Please design the bracket that hangs a rocking wheel arm under the floor plate of an indoor transport cart. Datum is the pivot's centre.

- Plate: underside 97 mm above the pivot, 4 mm thick. Four 9 mm holes at ±20 across, ±11 fore and aft; two reamed 6.1 mm holes at ±30 across.
- Arm: 44 mm wide, 48 over its bush flanges, top 44 above the pivot. It rocks 4.5 degrees each way.
- Pin: 16 mm, 72 long, must not turn. It has a forward-facing flat, 6 wide and 1 deep, 30 mm off centre.
- Behind the pivot a flange swings past, so stay within 23 mm there.

The arm carries a drive wheel, so your bracket must sit square to the vehicle within 0.1 degree. Loads at the pivot: 700 N vertical, 300 N sideways, and 60 N m tilting it sideways. Dry hall, 48 a year.

The job is a stiff U that sets a wheel straight. At 48 a year I mill it from 6061-T6 and anodise it with the fits masked; a weldment would need machining after welding anyway.

The gap is 48.6 mm, 0.6 more than the arm over its flanges. With 72 mm overall, that leaves cheeks of 11.7 mm. The side load bends one cheek over 67 mm: 300 x 67 = 20 N m on a 40 x 11.7 section, about 22 MPa. The tilting moment becomes a pull and a push of 1 kN in cheeks 60 mm apart. An 11 mm radius eases each inner corner.

The foot is 30 mm thick, for four M8 threads 19 deep. Two 6 mm dowels pressed in 60 mm apart set the angle: 0.1 mm of play over 60 is 0.1 degree. An M6 set screw through the front of one cheek bears on the pin's flat. The fork is 40 mm long, so it ends 20 behind the pivot, clear of the flange.

CAD program (FreeCAD, mm):

```python
"""Pivot fork."""

from math import radians, tan

import FreeCAD as App
import Part
from FreeCAD import Vector

SIDES = (1, -1)
DOWN = Vector(0, 0, -1)
PITCH = {3: 0.5, 4: 0.7, 5: 0.8, 6: 1, 8: 1.25, 10: 1.5, 12: 1.5, 22: 1}
SLOT_Z = 161
PLATE_T = 4  # main plate
PLATE_Z = SLOT_Z - PLATE_T
WHEEL_D = 150
AXLE_Z = WHEEL_D / 2
ARM_RISE = 15
ARM_W = 44
PIVOT_Z = AXLE_Z - ARM_RISE
LEAD_IN = 0.5
PIN_D = 16
BUSH_FLANGE_T = 2
FORK_W, FORK_L, FORK_WEB, FORK_TOE, FORK_R = 72, 40, 30, 18, 11
THREAD_DEPTH = 19  # M8 in the foot
FORK_GAP = ARM_W + 2 * BUSH_FLANGE_T + 0.6
FORK_H = PLATE_Z - PIVOT_Z
CHEEK_X = (FORK_W + FORK_GAP) / 4
FORK_SCREWS = [(s * 20, t * 11) for s in SIDES for t in SIDES]
DOWEL_X = 30
DOWEL_D = 6
DOWEL_L = 16
DOWEL_PROUD = 3.5
DOWEL_PRESS = 0.02
DOWEL_DEPTH, DOWEL_DRILL = DOWEL_L - DOWEL_PROUD + 1, DOWEL_D - 0.2
CORE_D = 6.8


def symmetric(*corners):
    """A polygon in the XZ plane from the corners (x, z) of its right half."""
    points = [Vector(x, 0, z) for x, z in corners]
    points += [Vector(-x, 0, z) for x, z in corners[::-1]]
    return Part.Face(Part.makePolygon(points + points[:1]))


def tapped_hole(d, depth):
    """A blind thread down from z = 0, with the tap drill's run-on and point."""
    core = CORE_D / 2 if d == 8 else (d - PITCH[d]) / 2
    floor = depth + 3 * PITCH[d]
    thread = Part.makeCylinder(d / 2, depth, Vector(0, 0, 0), DOWN)
    run_on = Part.makeCylinder(core, floor - depth, Vector(0, 0, -depth), DOWN)
    point = Part.makeCone(core, 0, core * tan(radians(31)), Vector(0, 0, -floor), DOWN)
    return thread.multiFuse([run_on, point]).removeSplitter()


def fork_outline():
    return symmetric(
        (FORK_W / 2, FORK_H),
        (FORK_W / 2, -FORK_TOE),
        (FORK_GAP / 2, -FORK_TOE),
        (FORK_GAP / 2, FORK_H - FORK_WEB),
    )


def dowel_hole():
    """Reamed down from z = 0, with a lead-in, and the drill's run-on and point."""
    r, core, floor = (DOWEL_D - DOWEL_PRESS) / 2, DOWEL_DRILL / 2, DOWEL_DEPTH + 1
    lead_in = Part.makeCone(r + LEAD_IN, r, LEAD_IN, Vector(0, 0, 0), DOWN)
    reamed = Part.makeCylinder(r, DOWEL_DEPTH - LEAD_IN, Vector(0, 0, -LEAD_IN), DOWN)
    run_on = Part.makeCylinder(core, floor - DOWEL_DEPTH, Vector(0, 0, -DOWEL_DEPTH), DOWN)
    point = Part.makeCone(core, 0, core * tan(radians(31)), Vector(0, 0, -floor), DOWN)
    return lead_in.multiFuse([reamed, run_on, point]).removeSplitter()


def cross_edges(shape, z):
    """The edges along y at height z."""
    return [
        e for e in shape.Edges
        if abs(e.CenterOfMass.y) < 1e-4 and abs(e.CenterOfMass.z - z) < 1e-4
    ]


fork = fork_outline().extrude(Vector(0, FORK_L, 0)).translated(Vector(0, -FORK_L / 2, 0))
fork = fork.makeFillet(2, cross_edges(fork, -FORK_TOE))
fork = fork.makeFillet(FORK_R, cross_edges(fork, FORK_H - FORK_WEB))

fork = fork.cut(Part.makeCylinder(PIN_D / 2, FORK_W + 2, Vector(-FORK_W / 2 - 1, 0, 0), Vector(1, 0, 0)))
for x, y in FORK_SCREWS:
    fork = fork.cut(tapped_hole(8, THREAD_DEPTH).translated(Vector(x, y, FORK_H)))
for s in SIDES:
    fork = fork.cut(dowel_hole().translated(Vector(s * DOWEL_X, 0, FORK_H)))
fork = fork.cut(Part.makeCylinder(6 / 2, FORK_L / 2, Vector(CHEEK_X, FORK_L / 2, 0), Vector(0, -1, 0)))  # M6

result = fork
Part.show(result)
```
